- Anchors one end of a small shock absorber to a robot's skirt frame, so that the arm which carries the track's idler is sprung.
- The frame is an 8 mm steel plate with a 20.3 mm hole; the post stays in it for good.
- The shock's eye has an 18 mm bore and is 19.8 mm wide. Its middle lies 36 mm from the frame's inner face, and it swings a few degrees on the post.
- The eye must come off for service. A 24 mm washer and an M8 x 16 screw are at hand to keep it on.
- The shock pushes with up to 1.7 kN, square to the post.
- Wet, gritty, behind a skirt.
- 300 a year.

The eye swings on a bare surface in water and grit, where plating would wear through. I therefore turn post and pin in one piece from 304 bar, which also welds to the frame.

From the frame inward there are three steps:
- A 20 mm seat, 7.5 mm long, stands in the plate's hole and ends 0.5 mm below its far face, which leaves room for a sealing weld.
- A 28 mm post, 26 mm long, puts the eye's middle at 36 mm and gives it a shoulder.
- A 17.94 mm pin, 20 mm long, carries the eye with 0.2 mm of end play. The washer bears on its end, so the screw does not pinch the eye.

The pin's root sees 1.7 kN × 10 mm = 17 N m, or 30 MPa. The post sees 61 N m at the frame, or 28 MPa. The 20 mm seat would bear that too, at 78 MPa, where 304 yields at about 200. The weld at its end would not: 0.5 mm deep, it would see some 390 MPa. The post must therefore also get a 5 mm fillet weld all round, on the frame's inner face, whose 3.5 mm throat sees 28 MPa. An M8 thread, 16 mm deep, takes the screw.

The part in CadQuery (millimetres):

```python
"""Frame post."""

import cadquery as cq

TRACK_Y = 335
TRACK_W = 180
WHEEL_Y = 262
WHEEL_W = 146
POST_SEAT_D = 20
SHOCK_EYE_W = 20
SHOCK_PIN_D = 18
SHOCK_POST_D = 28
BAR_POST_LEN = 16
BAR_T = 8
SKIRT_Y = TRACK_Y + TRACK_W / 2 + 3
FRAME_T = 8
FRAME_Y = SKIRT_Y - FRAME_T
BAR_Y = (WHEEL_Y + WHEEL_W + FRAME_Y - BAR_T) / 2  # inner face of the idler arm's bar, which lies midway between a road wheel's outer face and the frame
PITCH = {3: 0.5, 4: 0.7, 5: 0.8, 6: 1, 8: 1.25, 10: 1.5, 12: 1.75, 20: 2.5, 24: 3}
EDGE = 0.5


def tapped(d, depth, z):
    """A blind tapped hole, down from z: the thread, then the drill's run-out and point."""
    pitch = PITCH[d]
    core = round(d - pitch, 1)
    drilled = depth + 3 * pitch
    return (
        cq.Workplane("XZ", origin=(0, 0, z))
        .polyline([
            (0, 0),
            (d / 2, 0),
            (d / 2, -depth),
            (core / 2, -depth),
            (core / 2, -drilled),
            (0, -drilled - 0.3 * core),
        ])
        .close()
        .revolve(360, (0, 0), (0, 1))
    )


length = BAR_POST_LEN + FRAME_Y - BAR_Y

seat = (
    cq.Workplane("XY")
    .circle(POST_SEAT_D / 2)
    .extrude(-(FRAME_T - 0.5))
    .faces("<Z").edges().chamfer(EDGE)
)
pin = (
    cq.Workplane("XY", origin=(0, 0, length))
    .circle((SHOCK_PIN_D - 0.06) / 2)
    .extrude(SHOCK_EYE_W)
    .faces(">Z").edges().chamfer(EDGE)
)

# A round post with an M8 hole in its end.
result = (
    cq.Workplane("XY")
    .circle(SHOCK_POST_D / 2)
    .extrude(length)
    .edges("%CIRCLE").chamfer(EDGE)
    .union(seat)
    .union(pin)
    .cut(tapped(8, 16, length + SHOCK_EYE_W))
)
```
